- Half of a shield round a swivelling castor wheel, to push low branches aside before they reach tyre and fork.
- The wheel has a radius of 197 mm and is about 102 mm wide. It may lead or trail, so both ends must part the foliage.
- The half lies against the outside of one fork blade, 68 mm from the wheel's centre plane. The M12 axle bolt passes through it.
- It must meet the opposite half on the centre plane, ahead of the tyre and behind it.
- Keep at least 60 mm above the ground, so that clods pass below. As the machine is normally set, the whole castor leans 7 degrees fore and aft.
- Two per machine, 50 a year; mud and herbicide.

Because the castor swings right round, the guard is the same at both ends. The flat middle runs 172 mm each way from the axle. Each end then folds inward by 46 degrees and reaches the centre plane about 238 mm out, 41 mm beyond the tyre's radius. Two identical halves, welded at their tips, make a closed six-sided shield.

It is 192 mm high and centred on the axle, so its lower edge stands about 101 mm above the ground beside the axle, and 73 mm at the lower tip when the castor leans. One 12.5 mm hole in the middle takes the axle bolt, which clamps the guard to the fork without brackets.

I use 1.9 mm 304. The long sides are plain sheet between fork and folds; welding the tips closes the ring and stiffens them. There is no paint for branches to scrape off. The blank is a plain rectangle with one hole and two bends, passivated after the tips are welded.

The part in build123d (millimetres):

```python
"""Guard half. The axle runs along z through the origin; z = 0 is the face against the fork blade, and the wheel's centre plane lies at z = -68. x runs fore and aft, y upright."""

from functools import cache
from math import acos, cos, radians, sin, tan
from build123d import *

THIN = 1.52
SHEET = 1.9
WALL = 2.66
PLATE = 3.04
FLAT_BAR = 8
LEAF, STRIP = 0.61, 0.76  # hard spring strip
BEND_R = {LEAF: 2.5, STRIP: 3.2, THIN: 1.6, SHEET: 2, WALL: 3, PLATE: 4, FLAT_BAR: 18}
CLEAR = {3: 3.4, 4: 4.5, 5: 5.5, 6: 6.6, 8: 9, 10: 11, 12: 12.5, 16: 16.5, 20: 20.5}
CASTOR_FORK_HALF = 68
GUARD_FLAT, GUARD_ANGLE, GUARD_TOP, GUARD_FOOT = 172, 46, 96, -96


def outline(points, plane=Plane.XY):
    """A face through corners (x, y), or (x, y, radius) where they are rounded."""
    corners, edges, ends = [Vector(*p[:2]) for p in points], [], []
    for k, point in enumerate(points):
        here, radius = corners[k], point[2] if len(point) > 2 else 0
        back, on = (corners[k - 1] - here).normalized(), (corners[(k + 1) % len(points)] - here).normalized()
        half = acos(max(-1, min(1, back.dot(on)))) / 2
        reach = radius / tan(half) if radius else 0
        ends.append((here + back * reach, here + on * reach))
        if radius:
            edges.append(Edge.make_three_point_arc(ends[-1][0], here + (back + on).normalized() * (radius / sin(half) - radius), ends[-1][1]))
    edges += [Edge.make_line(a[1], b[0]) for a, b in zip(ends, ends[1:] + ends[:1]) if (a[1] - b[0]).length > 1e-6]
    return plane * Face(Wire.combine(edges)[0])


def oblong(x0, x1, y0, y1, r=0):
    return [(x0, y0, r), (x1, y0, r), (x1, y1, r), (x0, y1, r)]


def centred(width, height, r=0):
    return oblong(-width / 2, width / 2, -height / 2, height / 2, r)


def slab(points, thickness, plane=Plane.XY, mode=Mode.ADD):
    """Extrudes an outline from its plane."""
    extrude(outline(points, plane), amount=thickness, dir=plane.z_dir, mode=mode)


def rod(d, start, end, spots=((0, 0),), plane=Plane.XY, mode=Mode.ADD):
    """Cylinders square to the plane, from start to end."""
    add([Solid.make_cylinder(d / 2, end - start, Plane(plane.from_local_coords((u, v, start)), plane.x_dir, plane.z_dir)) for u, v in spots], mode=mode)


def holes(d, spots=((0, 0),), plane=Plane.XY, start=-1, end=9):
    rod(d, start, end, spots, plane, Mode.SUBTRACT)


def fold(a, b, angle, t, plane=Plane.XY):
    """A bend along the edge a to b, which has the metal on its right; a positive angle folds up. Gives the flange's plane: x along the edge, y away from the bend."""
    a, b = plane.from_local_coords(a), plane.from_local_coords(b)
    along, up = (b - a).normalized(), plane.z_dir
    axis = Axis(a + up * (t + BEND_R[t] if angle > 0 else -BEND_R[t]), along if angle > 0 else -along)
    revolve(Face(Wire.make_polygon([a, b, b + up * t, a + up * t])), axis, abs(angle))
    return Plane(axis.position + (a - axis.position).rotate(Axis((0, 0, 0), axis.direction), abs(angle)), along, up.rotate(Axis((0, 0, 0), axis.direction), abs(angle)))


@cache
def make_guard_half():
    tip = (CASTOR_FORK_HALF - 0.01 - BEND_R[SHEET] * (1 - cos(radians(GUARD_ANGLE)))) / sin(radians(GUARD_ANGLE))
    half = (GUARD_TOP - GUARD_FOOT) / 2
    with BuildPart() as part:
        slab(centred(2 * GUARD_FLAT, 2 * half), SHEET)
        for way in (-1, 1):
            slab(oblong(0, 2 * half, 0, tip), SHEET, fold((way * GUARD_FLAT, way * half), (way * GUARD_FLAT, -way * half), -GUARD_ANGLE, SHEET))
        holes(CLEAR[12])
    return part.part


result = make_guard_half()
```
